A glass lifter has two vacuum circuits that must never connect, and this block distributes both, one on each side of its middle. From the centre of its top face, which lies under a sheet-metal roof, each circuit needs two G1/8 hose fittings rising through 18 mm roof holes at 26 and 56 mm, two G1/4 switches with 22 mm hexagons facing forward, one M5 gauge fitting facing down, and a G1/4 inlet elbow on the outer end whose hose rises 95 mm out; two M5 screws come down through the roof at 7 mm to either side. The rear wall is 20.5 mm behind the centre line. The air is up to 85 kPa below the room and comes from the lifter's pads through screens with 2 mm holes; its filter lies beyond the inlet elbow, so fine dust and water can reach the block. The year's need is 300 blocks.

All ports are square to one another, so a length of 30 mm square aluminium bar gives every face they need. It is sawn to 160 mm, then drilled and tapped in a box jig. The two ends are spot-faced 22 mm wide round their ports, just enough to clear the saw marks, as the inlet elbows seal there; the rest of the outside needs no milling. That length puts the inlet elbows' hoses in line with their roof holes, as the elbows stand 15 mm out.

An 8 mm gallery is drilled from each end, 60 mm deep. About 35 mm of solid metal stays between the two points, so the circuits cannot connect and no plug is needed. The two M5 fixing holes sit in that solid middle, 8 mm clear of the galleries.

The switches sit in line with the hose fittings, at 26 and 56 mm. At that 30 mm pitch their hexagons, 25.4 mm over the corners, pass with 4.6 mm to spare. Every side port is drilled 14 mm deep, enough to break into the gallery. Vacuum puts hardly any stress on the walls.

The model, in build123d:

```python
"""Manifold. Two separate galleries, one from each end, each for a diagonal pair of pads.

The origin is the block's centre, 15 mm below the centre of its top face; z points up and -y forward.
"""

from math import radians, tan
from build123d import *

PITCH = {3: 0.5, 4: 0.7, 5: 0.8, 6: 1, 8: 1.25, 10: 1.5, 16: 2}  # ISO metric coarse
G18, G14, M5 = (9.73, 0.907), (13.16, 1.337), (5, 0.8)  # ports: ISO 228 G1/8 and G1/4, and M5
MANIFOLD_HALF, MANIFOLD_W, MANIFOLD_Y = 80, 30, 78
GALLERY_D, GALLERY_END, OUTLET_X, GAUGE_OUTLET_X, MANIFOLD_SCREW_X = 8, 20, (26, 56), 41, 7
PORT_TAP = {G14: 10.5, G18: 8, M5: 6}
X, Y, Z = Vector(1, 0, 0), Vector(0, 1, 0), Vector(0, 0, 1)
UP = (Align.CENTER, Align.CENTER, Align.MIN)
SIDES = (1, -1)


def at(point, z_dir=Z, x_dir=None):
    """A place whose z points along z_dir."""
    z_dir = Vector(z_dir).normalized()
    return Location(Plane(point, x_dir or (Y if abs(z_dir.X) > 0.9 else X - z_dir * z_dir.X), z_dir))


def holes(diameter, depth, way, *points):
    """Round holes that start at the points and run along way."""
    with Locations(*[at(p, way) for p in points]):
        Cylinder(diameter / 2, depth, align=UP, mode=Mode.SUBTRACT)


def drilled(diameter, depth, way, *points):
    """Blind holes with the drill's point."""
    holes(diameter, depth, way, *points)
    with Locations(*[at(Vector(p) + way * depth, way) for p in points]):
        Cone(diameter / 2, 0, diameter / 2 / tan(radians(59)), align=UP, mode=Mode.SUBTRACT)


def tapped(size, depth, way, *points):
    """Blind tapped holes, drilled three pitches deeper than their thread."""
    holes(size, depth, way, *points)
    holes(size - PITCH[size], depth + 3 * PITCH[size], way, *points)


MANIFOLD_SCREWS = [(i * MANIFOLD_SCREW_X, MANIFOLD_Y, 0) for i in SIDES]
MANIFOLD_PORTS = [(thread, Vector(side * x, y * MANIFOLD_W / 2, z * MANIFOLD_W / 2), Vector(side * (x == MANIFOLD_HALF), y, z)) for thread, y, z, xs in (
    (G14, -1, 0, OUTLET_X), (G18, 0, 1, OUTLET_X), (M5, 0, -1, [GAUGE_OUTLET_X]), (G14, 0, 0, [MANIFOLD_HALF])) for side in (-1, 1) for x in xs]  # switches, pads, gauge, inlets
MANIFOLD_TAP, PORT_DEPTH = 11, 14


def port_drill(thread):
    return round((thread[0] - thread[1]) * 10) / 10


with BuildPart() as part:
    Box(2 * MANIFOLD_HALF, MANIFOLD_W, MANIFOLD_W)
    for side in SIDES:
        drilled(GALLERY_D, MANIFOLD_HALF - GALLERY_END, X * -side, (side * MANIFOLD_HALF, 0, 0))
    for thread, point, out in MANIFOLD_PORTS:
        holes(thread[0], PORT_TAP[thread], -out, point)
        drilled(port_drill(thread), PORT_DEPTH, -out, point)
    tapped(5, MANIFOLD_TAP, -Z, *[(x, 0, MANIFOLD_W / 2) for x, _, _ in MANIFOLD_SCREWS])

result = part.part
```
